Design the piece that closes the underside of a six-armed soft robot and fills the bays between its arms. The hub and arms above it are soft silicone, full of water chambers that are open below.

Datum: the hub's axis and flat underside; distances run along an arm's underside.

- Arms every 60°, 20 mm wide. The underside is flat to 27 mm, bends down 15° over the next 26.5 mm, then runs straight to 64.5 mm, where a free paddle begins.
- Under hub and arms runs a recess 12 mm wide and 3 mm high. It ends at 59.5 mm at its roof, and slopes outward by 20° toward its mouth.
- Tapered pegs stand in it at 27.75, 40.25 and 52.75 mm: 2 mm across at the tip, which is 0.5 mm above the underside, widening upward by 20° a side.
- Water at 0.16 bar in use; the pump's relief opens at 0.25 bar.
- The arms curl to 100°. The piece must bend with them, stretch little under the chambers, and fold in the bays.
- It is fitted last, straight from below, with room for 0.5 mm of paste in the recess and round the pegs.
- Yearly need: 5.

Two jobs pull against each other here: a firm floor under the chambers and a slack skin between the arms. One moulding in 10A silicone does both by changing thickness.

The skin is 1 mm, because bending stiffness goes with the cube and 2 mm would fold eight times less easily. Under each arm it carries a raised strip 11 mm wide and 2.5 mm high, which makes 3.5 mm below the water. The strip fills the recess with 0.5 mm for paste at the sides and top, and the arm's side walls bond to 4 mm of flat skin on either side.

Conical sockets in the strip take the pegs, with 0.5 mm of room all round, and the skin closes them below. The sockets and the strip's ends slope by 20°, more than the arms' 15° droop, so the piece comes straight on without scraping off the paste.

The outline stops where the paddles begin. In each bay the free edge is a shallow rounded V, about 54 mm from the axis at its lowest.

CAD program (build123d, mm):

```python
"""Web. The membrane, in one piece with the floor of all the chambers; its origin is on the hub's axis, at the flat underside."""

import math
from build123d import *

ARMS = 6
DROOP = 15  # of a relaxed arm, degrees; moulded in
WIDTH = 20
BLOCK_L = 11
BLOCK_H = 20.5
BLOCKS = 3
PITCH = 12.5
END_WALL = 5  # the last wall carries the tip, and stays nearly flat
FLOOR = 3
HUB_R = 27  # from the axis to the first slot across an arm, where its root starts to bend
SKIRT = 4  # the foot of a side wall, which laps the floor's edge and stands on the web
PEG_D = 2  # at its tip; one under each bridge keys it into the floor
TAPER = 20  # degrees, of the pegs and the floor's ends; more than DROOP, so the web goes on straight
GLUE_GAP = 0.5  # a side
LEAD_IN = 0.5
WEB_T = 1
BAY_R = 53  # from the centre to the corner of a bay's V
BAY_ROUND = 18
SECTOR = 360 / ARMS
CROTCH_X = WIDTH / 2 / math.tan(math.radians(SECTOR / 2))  # where the sides of two arms meet
ROOT_L = BLOCKS * PITCH
ARC_L = ROOT_L - BLOCK_L  # the floor curves as far as the last block
ARC_R = ARC_L / math.radians(DROOP)
BLOCK_MIDDLES = [(k + 1) * PITCH - BLOCK_L / 2 for k in range(BLOCKS)]
BRIDGE_MIDDLES = [middle - PITCH / 2 for middle in BLOCK_MIDDLES]
REBATE_W, REBATE_END = WIDTH - 2 * SKIRT, ROOT_L - END_WALL
PAD_W, PAD_H = REBATE_W - 2 * GLUE_GAP, FLOOR - GLUE_GAP
ON_FLOOR = (Align.CENTER, Align.CENTER, Align.MIN)
FROM_FOOT = (Align.CENTER, Align.MIN)


def along(s):
    """The place on a root's underside, s from the first slot: x runs along the floor and z up from it."""
    on_arc = min(max(s, 0), ARC_L)
    return Pos(0, 0, -ARC_R) * Rot(0, math.degrees(on_arc / ARC_R), 0) * Pos(s - on_arc, 0, ARC_R)


def underside(start, end):
    """The line of a root's underside, from the hub to a place beyond the curve."""
    first, first_slot, middle, last_block, last = (along(s).position for s in (start, 0, ARC_L / 2, ARC_L, end))
    with BuildLine() as line:
        if start < 0:
            Line(first, first_slot)
        ThreePointArc(first_slot, middle, last_block)
        Line(last_block, last)
    return line.wire()


def radius_of(shape):
    """How far its middle lies from the robot's axis."""
    return math.hypot(shape.center().X, shape.center().Y)


def peg(tip_z, room=0):
    """A tapered peg under a bridge, down to a height; or, with room all round, its socket through the floor."""
    def radius(z):
        return PEG_D / 2 + (z - GLUE_GAP) * math.tan(math.radians(TAPER)) + room / math.cos(math.radians(TAPER))
    with BuildPart() as part:
        with Locations((0, 0, tip_z)):
            Cone(radius(tip_z), radius(FLOOR + GLUE_GAP), FLOOR + GLUE_GAP - tip_z, align=ON_FLOOR)
    return part.part


def floor_end(room=0):
    """The sloping plane on which a root's rebate ends or, with room, the floor that lies in it."""
    return Plane(along(REBATE_END) * Pos(0, 0, FLOOR) * Rot(0, 90 - TAPER, 0)).offset(-room)


def web_outline():
    """The whole web from above: a rounded V from the end of each root to the end of the next."""
    end = HUB_R + along(ROOT_L).position.X
    corners = [Vector(end, -WIDTH / 2), Vector(end, WIDTH / 2), Vector(BAY_R, 0).rotate(Axis.Z, SECTOR / 2)]
    with BuildSketch() as sketch:
        Polygon(*[corner.rotate(Axis.Z, k * SECTOR) for k in range(ARMS) for corner in corners], align=None)
        fillet(sketch.vertices().sort_by(radius_of)[:ARMS], BAY_ROUND)
    return sketch.sketch


def dome(depth, end):
    """A layer under the whole body, out to a place along the arms: a strip under each arm, and a fan in each bay."""
    with BuildPart() as sector:
        with BuildSketch(Plane.YZ.offset(CROTCH_X)):
            Rectangle(WIDTH, depth, align=(Align.CENTER, Align.MAX))
        sweep(path=Pos(HUB_R, 0) * underside(CROTCH_X - HUB_R, end))
        revolve(sector.faces().sort_by(Axis.Y)[-1], Axis((CROTCH_X, WIDTH / 2, 0), (0, 0, 1)), SECTOR)
    with BuildPart() as part:
        with BuildSketch():
            RegularPolygon(CROTCH_X, ARMS, major_radius=False, rotation=SECTOR / 2)
        extrude(amount=-depth)
        with PolarLocations(0, ARMS):
            add(sector.part)
    return part.part


def floor_pad():
    """One arm's floor, from the robot's axis: it fills the rebate under hub and root, and has a socket for each peg."""
    with BuildPart() as part:
        with BuildSketch(Plane.YZ.offset(-HUB_R)) as section:
            Rectangle(PAD_W, PAD_H, align=FROM_FOOT)
            chamfer(section.vertices().group_by(Axis.Y)[-1], LEAD_IN)
        sweep(path=underside(-HUB_R, ROOT_L))
        split(bisect_by=floor_end(GLUE_GAP), keep=Keep.BOTTOM)
        with Locations(*map(along, BRIDGE_MIDDLES)):
            add(peg(-WEB_T, GLUE_GAP), mode=Mode.SUBTRACT)
    return part.part


with BuildPart() as part:
    add(dome(WEB_T, ROOT_L + BLOCK_L))
    extrude(web_outline(), amount=BLOCK_H, both=True, mode=Mode.INTERSECT)
    with PolarLocations(HUB_R, ARMS):
        add(floor_pad())

result = part.part
```
